A talking robot's head has a round ear on each side. The ear covers a loudspeaker and lets its sound out.

Datum: the centre of the head's side, on the seam between face and skull; outward is positive.

- Face and skull each have a flat side that leans in by 3° away from the seam. The seam itself leans 17° from upright, while the ear's two screws lie level.
- Two M4 button screws (heads 7.6 mm across) pass through the ear, 60 mm apart, one into each half. They also clamp both halves to a bracket inside the head.
- Loudspeaker: 40 mm across, 5.5 mm deep, 11 g, cone opening 34.8 mm, facing outward.
- A lead connector, 18 × 10 × 7 mm, lies on the skull near the centre, and a lead hole is 29 mm from the centre. The ear must hide both.
- Screw heads may not stand out.

The robot is wiped daily, and 400 ears are needed a year.

One small piece has to be cover, grille, loudspeaker seat and clamp. Injection moulding in ABS forms all of that at once, and 400 a year justify a small mould.

The ear is a dome 100 mm across and 22 mm high with a 2.2 mm wall. The loudspeaker is glued into a shallow ring under the flat top. Its back is then about 13 mm above the rim, which leaves room over the 7 mm connector.

Seven slots, 2.2 mm wide and 4.6 mm apart, open about 40% of the area over the cone.

The screws sit in wells 8.6 mm wide, inside 12 mm bosses with 3 mm floors. The bosses reach 1.65 mm past the rim, and their ends are cut at 3° to lie on the leaning sides. As the seam leans 17°, they are 0.9° off flat, or 0.2 mm across a boss, which the plastic takes up.

The bosses are to carry the clamping force, while the thin rim stays 0.4 mm clear of the head at the seam. As drawn, it does not: at the screws the sides have fallen by 30 × cos 17° × tan 3° = 1.50 mm, so the rim clears the seam by only 0.15 mm, which the spread of formed shells can use up. Before the mould is cut, the bosses must be made 0.25 mm longer, to reach 1.9 mm past the rim.

CAD program (CadQuery, mm):

```python
"""Ear. Its rim lies on z = 0, drawn 0.4 mm outside the brief's datum; z points outward, and the screws lie along x."""

import math
import cadquery as cq

SIDES = (-1, 1)
CLEAR = {3: 3.4, 4: 4.5, 5: 5.5, 6: 6.6, 8: 9}  # ISO 273, medium
FULL, STAND_OFF = 0.1, 0.15  # the smaller shells are formed fuller than their wall, and what bears on their show side stands off
MOULD_WALL, MOULD_ROUND, WELL_CORNER = 2.2, 0.6, 0.4
HEAD_TILT = 17
TEMPLE_DRAFT = 3
EAR_D, EAR_RISE, EAR_FLAT = 100, 22, 46
EAR_GAP, EAR_SCREWS, BOSS_D, BOSS_WELL, BOSS_FLOOR = 0.4, 60, 12, 8.6, 3
GRILLE_SLOT, GRILLE_PITCH = 2.2, 4.6
SPEAKER_D = 40
SPEAKER_OPEN = 34.8


def tan(degrees):
    return math.tan(math.radians(degrees))


def turned(outline):
    """A body of revolution about z, from its corners (radius, z)."""
    return cq.Workplane("XZ").polyline(outline).close().revolve(360, (0, 0), (0, 1))


def at_screws(body):
    """A body at both screws."""
    left, right = (body.translate((side * EAR_SCREWS / 2, 0, 0)) for side in SIDES)
    return left.union(right)


EAR_SEAT = -round(EAR_GAP + EAR_SCREWS / 2 * tan(TEMPLE_DRAFT) * math.cos(math.radians(HEAD_TILT)) - FULL - STAND_OFF, 2)  # where an ear's bosses meet the shells


def dome(d, rise, flat, inset=0):
    """A cap that stands on z = 0: a short drafted rim, a round shoulder and a flat top."""
    rim, top = d / 2 - inset, rise - inset
    return (
        cq.Workplane("XZ")
        .moveTo(0, 0)
        .lineTo(rim, 0)
        .bezier([(rim, 0), (rim - 0.08 * top, 0.8 * top), ((rim + flat / 2) / 2, top), (flat / 2, top)])
        .lineTo(0, top)
        .close()
        .revolve(360, (0, 0), (0, 1))
    )


def screw_well(d, floor, radius=0):
    """A drafted well for a screw's head, or the boss round it, from its floor up."""
    well = turned([(0, floor), (d / 2, floor), (d / 2 + 30 * tan(1), floor + 30), (0, floor + 30)])
    if radius:
        well = well.edges("<Z").fillet(radius)
    return well


SPEAKER_Z = EAR_RISE - MOULD_WALL - 1


def ear_block():
    return dome(EAR_D, EAR_RISE, EAR_FLAT).cut(at_screws(screw_well(BOSS_WELL, EAR_SEAT + BOSS_FLOOR, WELL_CORNER)))


ring, top = SPEAKER_D / 2 + 0.2, EAR_RISE - MOULD_WALL
room = (
    dome(EAR_D, EAR_RISE, EAR_FLAT, MOULD_WALL)
    .cut(at_screws(screw_well(BOSS_D, EAR_SEAT - 1)))
    .edges("%BSPLINE")
    .fillet(MOULD_ROUND)
)
ear = ear_block().cut(room)
ear = ear.union(turned([(SPEAKER_OPEN / 2, top), (SPEAKER_OPEN / 2, SPEAKER_Z), (ring, SPEAKER_Z), (ring, SPEAKER_Z - 2), (ring + 1.3, SPEAKER_Z - 2), (ring + 1.4, top)]))  # the speaker's seat

below_rim = cq.Workplane("XY").rect(2 * BOSS_D, 2 * BOSS_D).extrude(EAR_SEAT - 1)
ear = ear.union(at_screws(screw_well(BOSS_D, EAR_SEAT - 1).intersect(below_rim)))
ear = ear.cut(
    cq.Workplane("XY", origin=(0, 0, -EAR_RISE))
    .rarray(EAR_SCREWS, 1, 2, 1)
    .circle(CLEAR[4] / 2)
    .extrude(2 * EAR_RISE)
)
for side in SIDES:  # the bosses end on the drafted temple
    ear = ear.cut(
        cq.Workplane("XY")
        .circle(BOSS_D)
        .extrude(-2)
        .rotate((0, 0, 0), (0, 1, 0), side * TEMPLE_DRAFT)
        .translate((side * EAR_SCREWS / 2, 0, EAR_SEAT))
    )
for k in range(-3, 4):
    length = round(2 * math.sqrt((SPEAKER_OPEN / 2 - 1) ** 2 - (k * GRILLE_PITCH) ** 2))
    ear = ear.cut(
        cq.Workplane("XY", origin=(0, k * GRILLE_PITCH, top))
        .slot2D(length, GRILLE_SLOT)
        .extrude(MOULD_WALL)
    )

result = ear
```
